- Carries the pull from a toy's trigger, through a hollow arm, to a slider in the toy hand. It is always in tension: 40 N in play, 100 N at worst.
- Datum: the anchor point in the trigger; x forward along the arm's axis.
- Trigger: plastic, moulded round the wire's rear end. It has 6.5 mm of depth below the axis there, and should see no more than about 15 MPa.
- Slider: a plastic flange whose front face lies at x = 332.2. The wire drops into it from above through a slot 1.7 wide, and pulls on that face. The room in front is 6.8 wide and reaches 2.6 below the axis.
- Return spring, 7.3 inside, goes on over the front end.
- Guide notches in the arm are 2.5 wide.
- Indoor air, handled by users. 100,000 a year.

Both ends must hold in plastic, so the bearing areas set the shape.

At the rear the wire turns down 6 mm. Of that, 5.25 mm lies below the wire and bears on the trigger's plastic: 100 / (5.25 x 1.5) = 13 MPa. The bend has a radius of 3 mm, gentle for this wire.

At the front is a head 3.4 mm across and 1 mm thick. It passes through the spring, yet cannot pull back through the slot. About 4.8 mm² of it bears beside the slot: 100 / 4.8 = 21 MPa on the slider. Forming it takes 9.1 / 1.77 = 5.1 mm of wire, or 3.4 diameters, too much to upset in one blow. It is headed in two, like a spoke, and a cold-heading steel stands that.

The 1.5 mm wire itself carries only 57 MPa. It is zinc plated against rust, after forming so that the plating stays whole.

The model, in FreeCAD:

```python
"""Pull wire."""

import FreeCAD as App
import Part
from FreeCAD import Vector

FOREARM = [(207, 29.7, 18.5), (217, 29.7, 18.5), (223.5, 23, 14), (338, 19.5, 11.7)]
ARM_END = FOREARM[-1][0]
WIRE_D = 1.5
WIRE_REAR, WIRE_BEND, WIRE_HOOK, WIRE_HEAD_D, WIRE_HEAD = 55, 3, 6, 3.4, 1  # a hook in the trigger, a head in the slider
SPRING_FITTED = 53
SPRING_REAR = ARM_END - 7  # in a pocket of the arm's end
SLIDER_REAR = SPRING_REAR + SPRING_FITTED
FLANGE_THICK = 3.2
WIRE_FRONT = SLIDER_REAR + FLANGE_THICK + WIRE_HEAD

length = WIRE_FRONT - WIRE_REAR
X = Vector(1, 0, 0)

hook = Part.makeCylinder(WIRE_D / 2, WIRE_HOOK - WIRE_BEND, Vector(0, 0, -WIRE_HOOK))
section = Part.Face(Part.Wire(Part.makeCircle(WIRE_D / 2, Vector(0, 0, -WIRE_BEND))))
bend = section.revolve(Vector(WIRE_BEND, 0, -WIRE_BEND), Vector(0, 1, 0), 90)
straight = Part.makeCylinder(WIRE_D / 2, length - WIRE_HEAD - WIRE_BEND, Vector(WIRE_BEND, 0, 0), X)
head = Part.makeCylinder(WIRE_HEAD_D / 2, WIRE_HEAD, Vector(length - WIRE_HEAD, 0, 0), X)
wire = hook.multiFuse([bend, straight, head]).removeSplitter()

result = wire
Part.show(result)
```
